- What it does: meshes with a ring gear inside a pool robot's wheel. One drives the wheel from the motor, one is driven by it to turn a roller.
- Ring gear: 56 teeth, module 2, 20°, on an axis 42 mm away.
- Datum: the outer face of the plain bush that supports it. The bush has a 16 mm bore, is 12 mm long and reaches inward from there. The ring gear's teeth start 1 mm outside the datum and run on for 22 mm.
- Shaft: a 10 mm hexagon in both places. The shaft ends 3 mm outside the datum, where a screw clamps a 15 mm washer on it. The washer keeps the pinion but must not squeeze it.
- Inboard, the next piece ends 13 mm from the datum.
- Ratio wanted: 4 to 1. Peak torque: 3.3 N m.
- It runs wet, without grease. 60,000 a year.

A ratio of 4 needs 14 teeth, which also gives the 42 mm centres. The gear runs in water without grease, so it is acetal, and at 60,000 a year it is moulded with its journal in one piece.

The teeth are 12 mm wide and overlap the ring gear by 11.3 mm. At 3.3 N m each carries 3,300 / 14 = 236 N, about 37 MPa at the root. That holds only for rounded roots, since acetal cracks first at sharp corners: they have a radius of 0.6 mm. The ring gear's teeth end about 1.3 mm short of the roots, so the radius clears them.

The journal is 15.65 mm in diameter and runs through the whole bush, so the load on the overhung teeth has a long support. The bore fits the hexagon at its waist and opens slightly toward both ends, for draft.

A 17 mm well sinks washer and screw head into the gear. Its floor lies 0.3 mm inside the shaft's end, so the washer clamps on steel and the pinion keeps that much end play.

The part in CadQuery (millimetres):

```python
"""Pinion. z = 0 is its inner end, 13 mm inboard of the bush's outer face; z points outward."""

import math
import cadquery as cq

DRAFT = 0.6
MODULE = 2
PINION_TEETH = 14
TOOTH_ROOT = 0.6  # radius; acetal cracks first at sharp corners
PINION_HUB = 13.3
PINION_FACE = 12
PINION_FLOOR = 15.7
PINION_WELL = 17
JOURNAL = 16
JOURNAL_PLAY = 0.35
SHAFT_HEX = 10


def lean(length, angle=DRAFT):
    return abs(length) * math.tan(math.radians(angle))


def polar(radius, angle):
    return radius * math.cos(math.radians(angle)), radius * math.sin(math.radians(angle))


def spun(*points):
    """A section (radius, height) turned about the z axis."""
    return cq.Workplane("XZ").polyline(points).close().revolve(360, (0, 0, 0), (0, 1, 0))


def gear_outline(teeth, root, tip, thinner):
    """Involute teeth of 20 degrees with rounded roots, one on +x; thinner comes off every flank, root and tip."""
    pitch = MODULE * teeth / 2
    base = pitch * math.cos(math.radians(20))

    def flank(radius):
        roll = math.acos(min(base / radius, 1))
        involute = math.tan(math.radians(20)) - math.radians(20) - math.tan(roll) + roll
        return math.degrees((math.pi * MODULE / 4 - thinner * 1.1) / pitch + involute)

    radii, step = (root - thinner, pitch, tip - thinner), 360 / teeth
    outline = cq.Workplane("XY").moveTo(*polar(radii[0], -flank(radii[0])))
    for k in range(teeth):
        rising = [polar(r, k * step - flank(r)) for r in radii]
        falling = [polar(r, k * step + flank(r)) for r in reversed(radii)]
        if k > 0:
            outline = outline.lineTo(*rising[0])
        outline = (
            outline.threePointArc(rising[1], rising[2])
            .lineTo(*falling[0])
            .threePointArc(falling[1], falling[2])
        )
    wire = outline.close().val()
    inner = [v for v in wire.Vertices() if v.Center().Length < pitch]  # the inner two corners of each tooth
    return wire.fillet2D(TOOTH_ROOT, inner)


def hex_bore(start, end, waist):
    """Fits the roller's shaft at its waist and opens by its draft toward both ends."""

    def across_corners(z):
        return (SHAFT_HEX + 2 * (0.04 + lean(z - waist))) / math.cos(math.radians(30))

    return (
        cq.Workplane("XY", origin=(0, 0, start))
        .polygon(6, across_corners(start))
        .workplane(offset=waist - start)
        .polygon(6, across_corners(waist))
        .workplane(offset=end - waist)
        .polygon(6, across_corners(end))
        .loft(ruled=True)
    )


foot = 0

pitch, top, r = MODULE * PINION_TEETH / 2, PINION_HUB + PINION_FACE, (JOURNAL - JOURNAL_PLAY) / 2

sections = [
    gear_outline(PINION_TEETH, pitch - 1.2 * MODULE, pitch + MODULE, 0.05 + lean(z - PINION_HUB)).moved(cq.Location((0, 0, z)))
    for z in (PINION_HUB, top)
]
teeth = cq.Workplane(obj=cq.Solid.makeLoft(sections, True))
journal = spun((0, foot), (r - 0.5, foot), (r, foot + 0.5), (r, PINION_HUB), (0, PINION_HUB))
well = spun(
    (0, PINION_FLOOR),
    (PINION_WELL / 2, PINION_FLOOR),
    (PINION_WELL / 2 + lean(top + 1 - PINION_FLOOR, 1), top + 1),
    (0, top + 1),
)

result = teeth.union(journal).cut(well).cut(hex_bore(foot - 3, top, PINION_FLOOR / 2))
```
